Needed: 4,000 tyres a year for a light two-wheel robot car that runs on dry classroom floors and up 10° ramps. The axle must sit 40 mm above the floor, and a plate passes 42 mm above the axle. From its inner face, the plastic hub has a lead-in of 1.5 mm, a bed 48.8 mm across with 24 ribs up to 0.6 high as far as 9.4, a step to 51.4, a 30° cone up to a crest of 54.6 at 12.2 to 12.6, and a rim of 53 out to its face at 15. The tyre goes on by hand from the inner side, without glue, and has to carry 26 N and pass on 0.6 N·m if the car is pushed against a wall.

Grip, and a fit without glue, both call for rubber: natural rubber of 70 Shore A, cured in a two-part mould.

The bore follows the hub, but 0.6 mm smaller in radius. It is therefore stretched by 0.6 / 23.8 = 2.5% on the bed, and presses onto the ribs. At full torque these share 0.6 / 0.0244 = 25 N, about 1 N each. A lip 1.9 thick at its root and 1.6 at its edge snaps in behind the hub's crest and keeps the tyre from walking off.

The tread is 80 mm across as moulded and grows by about 1 mm when fitted, which still clears the plate by 1.5 mm. It has two rows of 40 lugs, 8.5 high and 2.3 thick. The mould parts between the rows, so each half forms its own, and the rows can be staggered by half a pitch. A lug then meets the floor every 3.1 mm, and the wheel runs smoothly. A thin ring joins the lugs' roots at the parting.

The model, in build123d:

```python
"""Tyre. Rubber of 70 Shore A, as moulded; stretched over the hub it grows by 1 across"""

import math
from build123d import *

TYRE_R, WHEEL_W = 40, 15
BAND_R = 31.5  # root of the lugs
LUGS, LUG_T, LUG_ROOT_R = 40, 2.3, 0.8  # in each of two staggered rows
LUG_LEAN, LUG_EDGE_R = 0.8, 1
SPINE_R, SPINE_W = 33, 1.2  # ring between the rows
RIM_R = 26.5
BED_R = 24.4
SHOULDER_R, BARB_R, BARB_LAND, BARB_ANGLE, LIP_T = 25.7, 27.3, 0.4, 30, 2.4  # the tyre's lip rides up a cone and snaps in behind it
BARB_Z = WHEEL_W - LIP_T
CREST_Z = BARB_Z - BARB_LAND
SHOULDER_Z = CREST_Z - (BARB_R - SHOULDER_R) / math.tan(math.radians(BARB_ANGLE))
STRETCH = 0.6  # of the tyre's radius all along its bore
BEVEL_R, BEVEL_H = 28.3, 0.8  # the tyre's face dips towards the hub

middle, mouth = WHEEL_W / 2, 0.5
bore = [(BED_R + mouth, 0), (BED_R, mouth), (BED_R, SHOULDER_Z - mouth), (BED_R + mouth, SHOULDER_Z), (SHOULDER_R, SHOULDER_Z), (BARB_R, CREST_Z), (BARB_R, BARB_Z),
        (RIM_R, BARB_Z), (RIM_R, WHEEL_W - BEVEL_H)]
with BuildSketch() as tread:
    Circle(BAND_R)
    with PolarLocations(TYRE_R, LUGS):
        Rectangle(2 * (TYRE_R - BAND_R + 1), LUG_T)
    fillet([v for v in tread.vertices() if math.hypot(v.X, v.Y) < BAND_R + 0.1 and abs(v.Y) > 0.01], LUG_ROOT_R)
with BuildPart() as tyre:
    extrude(tread.sketch, middle)
    extrude(Pos(0, 0, middle) * Rot(0, 0, 180 / LUGS) * tread.sketch, middle)
    with Locations((0, 0, middle)):
        Cylinder(SPINE_R, SPINE_W)
    with BuildSketch(Plane.XZ) as section:
        Polygon(*[(r - STRETCH, z) for r, z in bore], (BEVEL_R, WHEEL_W), (BAND_R + 1, WHEEL_W), (TYRE_R, WHEEL_W - LUG_LEAN), (TYRE_R, LUG_LEAN), (BAND_R + 1, 0), align=None)
        fillet(section.vertices().group_by(Axis.X)[-1], LUG_EDGE_R)
    revolve(axis=Axis.Z, mode=Mode.INTERSECT)

result = tyre.part
```
